- Guard for the lift screw and guides in the front of an optical comparator's column. It keeps out fingers, dust and oil mist.
- Heights count from the column's foot, depths forward from its front face.
- Column: flat top at 302. Strips on its sides stand 190 apart and reach 16 forward.
- The knee slides up and down here. Its two cheeks, 152 apart, pass either side of the guard. Its back plate comes 11 forward, and its deck starts at 25.
- Upper stop: the knee's back plate reaches 258, and fingers need 25 free above it.
- Lower stop: behind the guard, only a space 68 wide and 20 high stays free at the foot.
- A fixed lens tube, Ø76, comes 16 forward in the middle, with its axis at 216.
- With the knee right down, a grease gun must get in at 89, in the middle, sloping down at 45° to its nipple.
- Hands touch the edges. 200 a year.

The guard has to stand in a moving knee without touching it, and leave room for fingers above.

- **Sheet:** 2 mm steel DC01, laser-cut, bent once and painted. Its front lies 14 to 16 forward, so the knee's back plate clears it by 3 mm and the deck by 9 mm.
- **Width:** up to a height of 294 it is 146 mm wide, which leaves 3 mm to each cheek. Only above that does it fill the space between the strips. The wide part starts 294 − 258 = 36 mm over the raised knee.
- **Sides:** over and under the cheeks, the sheet alone leaves a slot of 95 − 73 = 22 mm open on each side, up to 294. A finger would get through it to the guides, and to the lens tube, which the rising back plate passes with less than 7 mm between. So a brush strip, 294 mm long, closes each slot. Its holder is at most 5 mm thick, which leaves 9 − 5 = 4 mm to the deck. It is glued to the guard's front after painting, 15 mm in from the edge, and its bristles are 15 + 22 = 37 mm long. Held at the edge itself, they would have to fold into the 3 mm beside a cheek, and jam. Only the bristles touch the knee. They merely warn a finger off: one that pushes through them still reaches the guides and the lens tube, so here the guard misses its task of keeping fingers out. The lift must therefore run only while its lever is held, and at 10 mm/s at most; the controls' designer is asked to see to both. The bristles also let some oil mist through, so the screw and guides must be kept greased.
- **Fixing:** a 36 mm flange lies on the column's top under two M4 screws. Two more hold the foot through 14 mm spacers, inside the space that the lowered knee leaves. Without them the long sheet could swing into the knee.
- **Openings:** Ø77 for the lens tube, and Ø14 for the grease gun, closed by a plug. At 45° it passes a nozzle of up to 14 × cos 45° − 2 × sin 45° = 8.5 mm.
- **Edges:** broken 0.3 mm before painting, since hands meet them.

The model, in FreeCAD:

```python
"""Column cover. The column's foot lies at z = 14 and its front face at x = -68; forward is -x."""

import math

import FreeCAD as App
import Part
from FreeCAD import Vector

X, Y, Z = Vector(1, 0, 0), Vector(0, 1, 0), Vector(0, 0, 1)
SIDES = (-1, 1)

CLEAR = {3: 3.4, 4: 4.5, 5: 5.5, 6: 6.6, 8: 9, 10: 11}
PLUG_D = 14
EDGE_BREAK, FINGER_GIRTH = 0.3, 30  # chamfer on the sheet's cut edges; length round an opening that takes a finger
AXIS_Z = 230
TUBE_D = 76
COLUMN_X = -84
COLUMN_Z = (14, 316)
STRIP_X, STRIP_Y = -48, (95, 100)
CHEEK_Y = 76
NOTCH_TOP = 308  # the cover's notches end 36 over the knee at its upper stop; a finger needs 25 (ISO 13854)
LENS_TUBE = Vector(COLUMN_X, 0, AXIS_Z)
LIFT_PLUG = Vector(COLUMN_X, 0, 103)  # on the grease nipple's axis, which slopes at 45 degrees, with the knee right down
COLUMN_COVER_SCREWS = [Vector(-57, s * 40, COLUMN_Z[1] + 2) for s in SIDES]
COVER_FOOT_SCREWS = [Vector(COLUMN_X, s * 22, 24) for s in SIDES]  # through spacers into the column's front

wall = 2


def folded(t, y):
    """The section of the sheet at y; the inside radius is one thickness."""
    foot, top = COLUMN_Z[0], COLUMN_Z[1] + t
    bend_x, bend_z = COLUMN_X + 2 * t, top - 2 * t

    def point(x, z):
        return Vector(x, y, z)

    def bend(radius):
        d = radius * math.sqrt(0.5)
        return Part.Arc(
            point(bend_x - radius, bend_z),
            point(bend_x - d, bend_z + d),
            point(bend_x, bend_z + radius),
        ).toShape()

    def line(a, b):
        return Part.LineSegment(point(*a), point(*b)).toShape()

    return Part.Face(Part.Wire([
        line((COLUMN_X, foot), (COLUMN_X, bend_z)),
        bend(2 * t),
        line((bend_x, top), (STRIP_X, top)),
        line((STRIP_X, top), (STRIP_X, top - t)),
        line((STRIP_X, top - t), (bend_x, top - t)),
        bend(t),
        line((COLUMN_X + t, bend_z), (COLUMN_X + t, foot)),
        line((COLUMN_X + t, foot), (COLUMN_X, foot)),
    ]))


def column_cover_blank():
    half = STRIP_Y[0] - 0.3
    sheet = folded(wall, -half).extrude(Y * (2 * half))
    cuts = []
    for s in SIDES:  # the knee's cheeks pass here; a brush strip, glued on after painting, closes the rest
        y = min(s * (CHEEK_Y - 3), s * STRIP_Y[1])
        cuts.append(Part.makeBox(wall, STRIP_Y[1] - CHEEK_Y + 3, NOTCH_TOP, Vector(COLUMN_X, y, 0)))
    cuts.append(Part.makeCylinder((TUBE_D + 1) / 2, wall, LENS_TUBE, X))
    cuts.append(Part.makeCylinder(PLUG_D / 2, wall, LIFT_PLUG, X))
    for point in COLUMN_COVER_SCREWS:
        cuts.append(Part.makeCylinder(CLEAR[4] / 2, wall, point, -Z))
    for point in COVER_FOOT_SCREWS:
        cuts.append(Part.makeCylinder(CLEAR[4] / 2, wall, point, X))
    return sheet.cut(cuts).removeSplitter()


def is_rim(edge):
    """Whether an edge runs along the sheet's cut border or round an opening that takes a finger."""
    if isinstance(edge.Curve, Part.Circle):
        return edge.Curve.Radius < 2 * wall + 0.01 and not edge.isClosed() or edge.Length > FINGER_GIRTH
    if edge.Length < wall + 0.01:  # across the sheet's thickness
        return False
    bend_line = edge.Length > 2 * CHEEK_Y and edge.BoundBox.YLength > 2 * CHEEK_Y and edge.CenterOfMass.x < STRIP_X - 1
    return not bend_line


blank = column_cover_blank()

result = blank.makeChamfer(EDGE_BREAK, [edge for edge in blank.Edges if is_rim(edge)])
Part.show(result)
```
